- Leads a capacitor's RF current from its contact spring to the earthed case floor.
- Datum: an M4 screw that stands up through the floor; a nut and lock washer go on top. Sizes in mm.
- Upper connection: the flat foot of a spring, upright, 20 in front of the screw. Two M3 screws at ±4 across, 35 above the floor, clamp this part on it.
- The spring bends outward from 41.7 above the floor; stay below that.
- Beside it, at ±28 across and 37 up, are screw heads of 7.6 diameter at 175 V peak.
- Current: up to 12 A rms at 13.56 MHz. Extra inductance upsets the tuning, so keep it low.
- Still joint, dry air, 300 a year.

A wire would reach, but the brief wants little inductance, so this is a broad angle of sheet copper: 16 mm wide, 1 mm thick, with one bend. It follows the shortest route that keeps to the floor and the spring's face.

The upright leg is 40 mm high. That leaves 3.3 mm of copper above the two 3.4 mm screw holes and stays below the spring's bend at 41.7 mm. The flat leg runs 20 mm to its 4.5 mm hole and 7 mm beyond, enough for the nut and washer to bear fully.

More thickness would gain nothing electrically, because the current stays within about 18 µm of the surface. One millimetre is there for stiffness while the screws are tightened. Each edge stays 16 mm from the neighbouring screw heads.

Laser cutting and one bend of 1 mm inside radius make it. Silver plate then keeps both pressed joints at low resistance.

The model, in build123d:

```python
"""Return strap."""

from build123d import *

LOW = (Align.CENTER, Align.CENTER, Align.MIN)
FORE = Rot(90, 0, 0)
M3_CLEAR = 3.4
M4_CLEAR = 4.5
CASE_BACK = 410
T = 2
BEND = 2
FLANGE = 20
BASE_Z = 3
FLOOR = BASE_Z + T
REAR_Y = CASE_BACK - T
JACK_PIN = 3
JACK_Z = 45
CAP_X, CAP_Z, CAP_Y = (72, 152), 70, 157  # load, tune; y of the front frame's inner face
STACK = 60
BLADE_T = 1
PILLAR_L = 15
LINK_T = 1.5
CAP_L = 2 * PILLAR_L + STACK + BLADE_T + LINK_T
FRAME_T = 8
SPRING_T = 0.5
FOOT_AT, FOOT_PITCH, FOOT_EDGE = 30, 8, 5
COIL_PITCH = 9
COIL_TURNS = 8
COIL_LEG = 41
COIL_EYE = 7
POST_H = 25
POST_Y = 278
STRAP_T = 1
STRAP_W = 16
STRAP_EDGE = 7
POST_TOP = FLOOR + POST_H
STRAP_Y = CAP_Y + CAP_L + FRAME_T + SPRING_T
POSTS = [(CAP_X[1], POST_Y), (CAP_X[1] - COIL_TURNS * COIL_PITCH, POST_Y + 2 * (COIL_LEG - COIL_EYE))]
STRAPS = {"return": (POST_Y - STRAP_Y, CAP_Z - FOOT_AT - FLOOR), "tune": (POST_Y - STRAP_Y, CAP_Z - FOOT_AT - POST_TOP),
          "output": (REAR_Y - 8 - POSTS[1][1], JACK_Z - POST_TOP, [0], JACK_PIN + 0.2, 6.5)}  # its wide hole finds the post


def pan(w, h, depth=FLANGE, t=T, r=BEND, **flanges):
    """A sheet of w x h outside with flanges bent up to +z. Each named side gives the flange's ends, in from the corners."""
    back = {side: t + r if side in flanges else 0 for side in ("east", "north", "west", "south")}
    with BuildPart() as sheet:
        with Locations(((back["west"] - back["east"]) / 2, (back["south"] - back["north"]) / 2)):
            Box(w - back["west"] - back["east"], h - back["south"] - back["north"], t, align=LOW)
        for side, (first, last) in flanges.items():
            turn = 90 * list(back).index(side)
            edge, length = (h / 2, w) if turn % 180 else (w / 2, h)
            with BuildSketch(Plane(Rot(0, 0, turn) * Pos(edge - t - r, first - length / 2, t + r) * FORE)):
                Circle(t + r)
                Circle(r, mode=Mode.SUBTRACT)
                Rectangle(depth, depth, align=(Align.MIN, Align.MAX), mode=Mode.INTERSECT)
                with Locations((r, 0)):
                    Rectangle(t, depth - t - r, align=Align.MIN)
            extrude(amount=first + last - length)
    return sheet.part


def make_strap(reach, rise, eyes=(-FOOT_PITCH / 2, FOOT_PITCH / 2), eye=M3_CLEAR, hole=M4_CLEAR):
    """A copper angle with its M4 hole at the origin; the upright leg stands reach away, with its eyes rise high."""
    with BuildPart() as strap:
        with Locations((0, (STRAP_EDGE - reach) / 2)):
            add(pan(STRAP_W, reach + STRAP_EDGE, rise + FOOT_EDGE, STRAP_T, STRAP_T, south=(0, 0)))
        Hole(hole / 2)
        with Locations([Pos(x, -reach, rise) * FORE for x in eyes]):
            Hole(eye / 2, STRAP_T)
    return strap.part


result = make_strap(*STRAPS['return'])
```
